- Keeps the winding of a servo motor off the core's steel, in one slot.
- Core: 51.1 mm long, twelve teeth 30° apart. Each tooth is 4 mm wide between 17.5 and 26.6 mm from the axis, with a tip 7 mm wide inside that. The slot's floor is square to the teeth at 26.6 mm. Corner radius 0.6 mm.
- Plastic caps carry the same slot on past both ends of the core.
- A flat winding needle, 1.2 mm wide, passes through the slot's opening for every turn.
- 230 V three-phase supply; winding at 120 °C, tripping at 140 °C.
- It is pushed in from one end before winding.
- 48,000 a year.

Every tenth of a millimetre here costs copper, so the liner is a thin film: 0.35 mm of polyester (PET) laminate faced with aramid paper, class F, good for 155 °C. A creasing die folds it from the reel into an endless channel, which is cut to length. No mould is needed, and the section is constant.

The channel follows the floor, both tooth flanks and the undersides of the tips. Its edges run 0.4 mm past the tips' corners, where wire would otherwise rub on steel. That leaves 1.5 mm between the edges for the 1.2 mm needle.

It is 55.1 mm long, so it laps each cap by 2 mm and no bare steel shows at the joint. Outer bends have the slot's 0.6 mm radius, so the film lies against the steel.

The model, in build123d:

```python
"""Slot liner."""

import functools
import math
from build123d import *

SLOTS = 12
LAYERS = 146
SHEET = 0.35
STACK_L = LAYERS * SHEET
TOOTH_W, TIP_W, TIP_X, YOKE_X, SLOT_R = 4, 7, 17.5, 26.6, 0.6  # the openings pass a flat needle 1.2 wide
LINER_T, LINER_TIP = 0.35, 3.9
LINER_R = SLOT_R - LINER_T
LINER_LAP = 2  # over each end cap
LINER_L = STACK_L + 2 * LINER_LAP
TOOTH_STEP = 360 / SLOTS


def turned(point, turn):
    return tuple(Vector(*point).rotate(Axis.Z, turn))[:2]


def slope(length, degrees):
    return length * math.tan(math.radians(degrees))


def both_sides(side):
    """A line that ends on the x axis, and its mirror image."""
    return [*side, *[(x, -y) for x, y in side[-2::-1]]]


def slot_side():
    """Half a slot that lies along x: under the tooth's tip, up its flank, and along the yoke to the slot's middle."""
    half = TOOTH_STEP / 2
    return [turned((x, -y), half) for x, y in ((TIP_X, TIP_W / 2), (TIP_X, TOOTH_W / 2), (YOKE_X, TOOTH_W / 2), (YOKE_X, slope(YOKE_X, half)))]


def liner_line():
    """The corners of a liner's outside, from one edge of the film to the other."""
    return both_sides([turned((TIP_X, -LINER_TIP), TOOTH_STEP / 2), *slot_side()[1:]])


@functools.cache
def make_slot_liner():
    inside = ((TIP_X + LINER_T, LINER_TIP), (TIP_X + LINER_T, TOOTH_W / 2 + LINER_T), (YOKE_X - LINER_T, TOOTH_W / 2 + LINER_T), (YOKE_X - LINER_T, slope(YOKE_X - LINER_T, TOOTH_STEP / 2)))
    outer, inner = liner_line(), both_sides([turned((x, -y), TOOTH_STEP / 2) for x, y in inside])
    with BuildPart() as liner:
        with BuildSketch():
            with BuildLine():
                FilletPolyline(*outer, radius=SLOT_R)
                FilletPolyline(*inner, radius=LINER_R)
                Line(outer[0], inner[0])
                Line(outer[-1], inner[-1])
            make_face()
        extrude(amount=LINER_L / 2, both=True)
    return liner.part


result = make_slot_liner()
```
